We need the part that ties a spin coater's motor, bowl and vacuum block to the case. Datum: spin axis and the part's underside.

- Case: four M4 spacers, 7 across flats, at (±83, ±55), their tops at height 0.
- Motor: round base 37.9 in diameter, underside at height 4, four M3 threads on a 25 circle at 45 degrees. Its leads come down at (0, -15) through a bush for a 10 mm hole.
- Vacuum block, below: 54 x 18, spigot 13.95 in diameter and 1.5 high, two M3 screws from below at (±22, 0). Its seal must run true to the motor.
- Bowl: flat floor at height 5, held from above by three M3 screws on a 104 circle, first at 26 degrees. Three screw heads, 5.7 in diameter and 1.65 high, hang under it on a 49 circle, first at 90 degrees.

An off-centre wafer pulls with 10.5 N, turning at up to 10,000 rpm, 38.5 above the bowl's seat. 150 a year.

Everything here locates from one axis, so I want one flat piece: 5 mm 6061 plate, its outline cut by laser and the seats milled, then anodised. The wafer's pull gives 10.5 N x 38.5 mm = 0.4 N m of rocking. A 120 mm disc carries the bowl's screws, and four arms run from it to the spacers, tapering to 12 mm, with 6 mm fillets at their roots.

The motor sits in a recess 37.95 across and 1 deep. The block's spigot enters a 14 mm bore. Both are milled in the same set-up, which keeps the seal true to the spindle. The motor's screws come from below, where the block partly covers them, so they are countersunk. Bowl and block screw into M3 threads through the plate. Three 7 mm holes clear the heads under the bowl, which can then lie flat.

The model, in OpenSCAD:

```openscad
// Motor plate.

$fn = 180;

M3_CLEAR = 3.4;
M4_CLEAR = 4.5;
M3_SINK = 6.9;  // countersinks for ISO 10642
M4_SINK = 9.2;
M3_HEAD_CLEAR = 7;  // passes a button head
SPACERS = corners(166, 110);  // beside the folds of the case's sheet floor, where that floor is stiff
PLATE_D = 120;
PLATE_T = 5;
PLATE_THREAD = 3;
ARM_ROOT_D = 90;  // an arm tapers from the plate's disc to each spacer
ARM_TIP_D = 12;
ARM_FILLET = 6;
PLATE_RECESS = 1;  // centres the motor
PLATE_BORE = 14;  // centres the vacuum block
LEAD_BUSH_Y = -15;
LEAD_BUSH_D = 10;
MOTOR_BASE_D = 37.9;
MOTOR_SCREWS = ring_of(4, 25, 45);
PILOT_PLAY = 0.05;
BLOCK_SCREWS = [[-22, 0], [22, 0]];
BOWL_SCREWS = ring_of(3, 104, 26);
COLLAR_SCREWS = ring_of(3, 49, 90);
eps = 0.01;

function polar(radius, angle) = radius * [cos(angle), sin(angle)];

function ring_of(count, circle, first) =
    [for (k = [0 : count - 1]) polar(circle / 2, first + 360 * k / count)];

function corners(wide, deep) =
    [for (j = [-1, 1], i = [-1, 1]) [i * wide / 2, j * deep / 2]];

module plate_outline() {
    offset(r = -ARM_FILLET) offset(delta = ARM_FILLET)
        union() {
            circle(d = PLATE_D);
            for (p = SPACERS)
                hull() {
                    circle(d = ARM_ROOT_D);
                    translate(p) circle(d = ARM_TIP_D);
                }
        }
}

// Through the plate, down from the origin
module hole(d) {
    translate([0, 0, -PLATE_T - eps]) cylinder(d = d, h = PLATE_T + 2 * eps);
}

// The same with a 90 degree countersink at the origin
module countersunk_hole(d, sink) {
    hole(d);
    translate([0, 0, -sink / 2])
        cylinder(r1 = 0, r2 = sink / 2 + eps, h = sink / 2 + eps);
}

difference() {
    linear_extrude(PLATE_T) plate_outline();

    translate([0, 0, PLATE_T]) {
        hole(PLATE_BORE);
        translate([0, 0, -PLATE_RECESS])
            cylinder(d = MOTOR_BASE_D + PILOT_PLAY, h = PLATE_RECESS + eps);
        translate([0, LEAD_BUSH_Y]) hole(LEAD_BUSH_D);
        for (p = SPACERS) translate(p) countersunk_hole(M4_CLEAR, M4_SINK);
        for (p = COLLAR_SCREWS) translate(p) hole(M3_HEAD_CLEAR);
        for (p = concat(BOWL_SCREWS, BLOCK_SCREWS)) translate(p) hole(PLATE_THREAD);  // tapped
    }
    for (p = MOTOR_SCREWS)
        translate(p) rotate([180, 0, 0]) countersunk_hole(M3_CLEAR, M3_SINK);
}
```
